An automatic car in a greenhouse aisle carries a sprung bar ahead of each end. When the bar touches a person, it swings back and trips a sensor. x is from the bar's middle, heights from the floor.

- The bar covers a width of 1,860 mm and has its middle at 145 mm.
- Lugs are welded to its back at x = -655, -400 and +845. They are 15 mm thick and lie within 14 mm of mid-height. The outer two hang on arms.
- Floor stops reach up to 110 mm; the bar must pass over them.
- A touch brings up to 150 N anywhere. The sensors trip after 4 mm at the arms, so the bar itself may give 1 mm at most.
- Its front gets a slippery tape 32 mm wide.
- It must be seen easily. 24 a year.

Stiffness decides, since every millimetre the bar bends is lost before the sensors trip. Between arms 1,500 mm apart, 150 N in the middle bends a 40 x 40 x 2 mm steel tube by 0.72 mm. The stress is only about 16 MPa, so S235 will do, and the bar weighs little over 4 kg.

The square section suits its neighbours. With corners of 4 mm radius, each face keeps 32 mm flat, which is the tape's width and also takes the lugs at their different heights. The underside is at 125 mm, 15 mm above the stops.

The tube is sawn to 1,860 mm and has no holes. The lugs are welded on, the bar is painted red, and plugs close the open ends.

The model, in CadQuery:

```python
"""Bumper bar, drawn about its own middle: z = 0 lies 145 mm above the floor."""

import cadquery as cq

BUMPER_W, BUMPER_H, BUMPER_WALL = 40, 40, 2
BUMPER_L = 1860


def tube(w, h, wall, length):
    """Cold-formed tube to EN 10219 about an axis."""
    outer = cq.Workplane("YZ").box(h, w, length) if False else (
        cq.Workplane("YZ").rect(w, h).extrude(length / 2, both=True).edges("|X").fillet(2 * wall)
    )
    bore = (
        cq.Workplane("YZ")
        .rect(w - 2 * wall, h - 2 * wall)
        .extrude(length / 2, both=True)
        .edges("|X")
        .fillet(wall)
    )
    return outer.cut(bore)


result = tube(BUMPER_W, BUMPER_H, BUMPER_WALL, BUMPER_L)
```
